- Wipes a profile rail clean ahead of a moving carriage.
- Datum: x from rail centre, z from 7 mm above the rail's foot, depth outward from the end cap's face.
- Rail: 28 mm wide at z 14.5, 19 mm at the waist, top at z 19, with four ball grooves of 2.45 mm radius.
- Carrier: 0.8 mm steel plate lying on the cap, 57.2 mm wide, its opening 2.4 mm clear of the rail.
- Cap outline: 58.8 mm wide, z 1.2 to 33.8.
- Screw heads 5.7 mm across at x ±14, z 27.3, must seat on the plate. A hexagon 8 mm across flats turns at x 0, z 28.
- Seals under the carriage butt against the back of the feet.
- 2 m/s, at most 5 N drag, oil, coolant, chips, up to 70 °C.
- 100,000 yearly.

Oil, coolant and 70 °C point to HNBR, pressed onto the steel plate in the mould.

The base is 1.8 mm thick, which puts 1 mm of rubber over the plate. Round the rail a lip rises a further 2.3 mm and leans outward, so it pushes dirt away. The opening follows the whole rail section, ball grooves included, and is 0.25 mm smaller all round. Only the last 0.4 mm of the lip has this full overlap. Behind it the opening widens to 1.2 mm clearance, which keeps drag down. Below z 2.3 this relief is left out, so the feet stay full where the lower seals meet them.

Windows of 7 mm let the screw heads sit on steel. One of 9.6 mm clears the hexagon's corners.

CAD program (build123d, mm):

```python
"""End seal. It lies on its back: y here is the brief's z, and z is its depth outward from the cap."""

from math import cos, radians
from build123d import *

RAIL = [(14, -7), (14, 0.2), (9.5, 4.7), (9.5, 9.4), (14, 13.9), (14, 15.1), (10.1, 19)]
RIDGE_Z = 14.5
BREAK = 0.3
BALL_D = 4.763
GROOVE_R = 2.45
ROW_X, ROW_RISE = 13.2, 4.2
GROOVE_SHIFT = (GROOVE_R - BALL_D / 2) * cos(radians(45))
CIRCUITS = [(side, level) for side in (1, -1) for level in (1, -1)]
CAP_W = 58.8
CAP_BOTTOM = 1.2
CAP_TOP = 33.8
CAP_CORNER = 1.4
CAP_FOOT_R = 2
PORT_Z = 28
SCREW_CLEAR = 3.4
SEAL_SCREWS = [(side * 14, 27.3) for side in (1, -1)]
PUNCH_R = 0.5
SEAL_T, LIP_H, SCREW_WINDOW, PORT_WINDOW = 1.8, 2.3, 7, 9.6
LIP_ROOT = [(14.8, CAP_BOTTOM), (12.2, 5.1), (12.2, 7.5), (16.7, 12), (16.7, 16.2), (11.3, 21.6)]
LIP_TIP = [(12.3, 2.3), (10.7, 4.7), (10.7, 8.8), (14.8, 12.9), (14.8, 16), (10.6, 20.2)]
LIP_BLEND, DIMPLE_D, DIMPLE_DEPTH = 1, 0.9, 0.3
DIMPLES = [(7.5, 26.8), (21.3, 26.8), (21.3, 7.5)]
LIP_GRIP, LIP_LAND, LIP_RELIEF = 0.25, 0.4, 1.2
CORE_T, CORE_INSET, CORE_GAP, PORT_CLEAR = 0.8, 0.8, 2.4, 6.4


def mirrored(half):
    return half + [(-x, z) for x, z in reversed(half)]


def rows(x=ROW_X, shift=0):
    """The four ball rows at x, shifted along their lines of contact, away from the rail."""
    return [(side * (x + shift), RIDGE_Z + level * (ROW_RISE + shift)) for side, level in CIRCUITS]


def rail_section(gap, grooves=True):
    """The rail's section with a gap all round."""
    with BuildSketch() as section:
        Polygon(*mirrored(RAIL), align=None)
        offset(amount=gap, kind=Kind.INTERSECTION)
        if grooves:
            with Locations(*rows(shift=GROOVE_SHIFT)):
                Circle(GROOVE_R - gap, mode=Mode.SUBTRACT)
    return section.sketch


def cap_outline():
    with BuildSketch() as outline:
        with Locations((0, (CAP_TOP + CAP_BOTTOM) / 2)):
            Rectangle(CAP_W, CAP_TOP - CAP_BOTTOM)
        fillet(outline.vertices().group_by(Axis.Y)[0], CAP_FOOT_R)
        chamfer(outline.vertices().group_by(Axis.Y)[-1], CAP_CORNER)
    return outline.sketch


def core_outline():
    with BuildSketch() as outline:
        with Locations((0, (CAP_TOP + CAP_BOTTOM) / 2)):
            Rectangle(CAP_W - 2 * CORE_INSET, CAP_TOP - CAP_BOTTOM - 2 * CORE_INSET)
        chamfer(outline.vertices(), CAP_CORNER)
        add(rail_section(CORE_GAP, grooves=False), mode=Mode.SUBTRACT)
    return outline.sketch


def lip_opening():
    """A little smaller than the rail, and relieved behind the lip except at its feet, which meet the bottom seals."""
    with BuildPart() as opening:
        for height, gap in ((0, LIP_RELIEF), (SEAL_T + LIP_H - LIP_LAND, -LIP_GRIP)):
            with BuildSketch(Plane.XY.offset(height)):
                add(rail_section(gap))
        loft(ruled=True)
        split(bisect_by=Plane.ZX.offset(LIP_TIP[0][1]))
        extrude(rail_section(-LIP_GRIP), amount=SEAL_T + LIP_H)
    return opening.part


def make_seal_core():
    with BuildPart() as core:
        with BuildSketch() as plate:
            add(core_outline())
            fillet(plate.vertices(), PUNCH_R)
            with Locations(*SEAL_SCREWS):
                Circle(SCREW_CLEAR / 2, mode=Mode.SUBTRACT)
            with Locations((0, PORT_Z)):
                Circle(PORT_CLEAR / 2, mode=Mode.SUBTRACT)
        extrude(amount=CORE_T)
    return core.part


with BuildPart() as seal:
    extrude(cap_outline(), amount=SEAL_T)
    fillet(seal.edges().group_by(Axis.Z)[-1], BREAK)
    for height, half in ((SEAL_T, LIP_ROOT), (SEAL_T + LIP_H, LIP_TIP)):
        with BuildSketch(Plane.XY.offset(height)) as lip:
            Polygon(*mirrored(half), align=None)
            fillet(lip.vertices().sort_by(Axis.Y)[2:], LIP_BLEND)
    loft(ruled=True)
    add(lip_opening(), mode=Mode.SUBTRACT)
    with Locations(*SEAL_SCREWS):
        Hole(SCREW_WINDOW / 2)
    with Locations((0, PORT_Z)):
        Hole(PORT_WINDOW / 2)
    with Locations((0, 0, SEAL_T)), Locations(*mirrored(DIMPLES)):
        Hole(DIMPLE_D / 2, DIMPLE_DEPTH)
    add(make_seal_core(), mode=Mode.SUBTRACT)

result = seal.part
```
